The front of a 90 g toy robot rests on a rolling ball, which is also the first thing to hit the wall.

- It turns on a fixed steel wire, 1.2 mm across, which lies level across the robot, 4.75 mm above the floor.
- Two circuit boards hold the wire. Their inner faces lean 32° from square to it and pass 4.97 mm from the ball's centre; they keep the ball in the middle.
- The edge of a third board lies 5.3 mm from the wire's axis and must not be touched.
- Load: about 0.2 N in running, at 1.9 m/s; roughly 300 N for an instant in a head-on crash. The wire should bend as little as possible.
- In turns it skids sideways on hard floors.
- The wire is pushed through by a beginner, by hand.
- 4,000 a year.

With the axle 4.75 mm above the floor, a ball 9.5 mm across follows. A sphere has no edge to catch when it skids. It clears the leaning boards by 0.2 mm a side and the third board's edge by about 0.5 mm.

I mould it in ABS, parted at the equator, with a core pin from each half for the bore. The parting line is then the ring that rolls on the floor, so the gate is cut flush and the flash tumbled off, or they would be the edge that catches. The bore is 1.4 mm, so the ball turns freely on the 1.2 mm wire.

The crash decides the bore's length. It stays narrow over 8.6 mm, nearly the whole ball, so the force enters the wire close to the boards and bends it little. Spread evenly, the pressure would be 300/(1.2 x 8.6) = 29 MPa, but the wire bends and bears mostly near the bore's ends. If 2 mm at each end take it all, it is 300/(1.2 x 4) = 63 MPa. ABS yields at about 45 MPa, so a full crash can dent the ends of the bore. A dent brings more of the bore to bear; whether the ball still turns freely after many crashes, I must try with balls turned from ABS rod before the mould is cut. Only the last bit at each end flares, as a lead-in for the wire.

CAD program (OpenSCAD, mm):

```openscad
// Nose ball, centred on the origin; the bore stands along z here, but lies level in the robot.

$fn = 96;

BALL_D = 9.5;
BALL_BORE = 1.4;
BALL_MOUTH = 2.2;  // lead-in at both ends
BALL_LAND = 8.6;  // the bore bears close to the side boards, so the axle bends over 2 mm only

eps = 0.01;

// Half section of the bore with its lead-ins, widened to the left to clear that half of the circle
module bore_profile() {
    left = -BALL_D / 2 - eps;
    end = BALL_D / 2 + eps;
    polygon([
        [left, -end],
        [BALL_MOUTH / 2, -end],
        [BALL_MOUTH / 2, -BALL_D / 2],
        [BALL_BORE / 2, -BALL_LAND / 2],
        [BALL_BORE / 2, BALL_LAND / 2],
        [BALL_MOUTH / 2, BALL_D / 2],
        [BALL_MOUTH / 2, end],
        [left, end]
    ]);
}

module ball() {
    rotate_extrude()
        difference() {
            circle(d = BALL_D);
            bore_profile();
        }
}

ball();
```
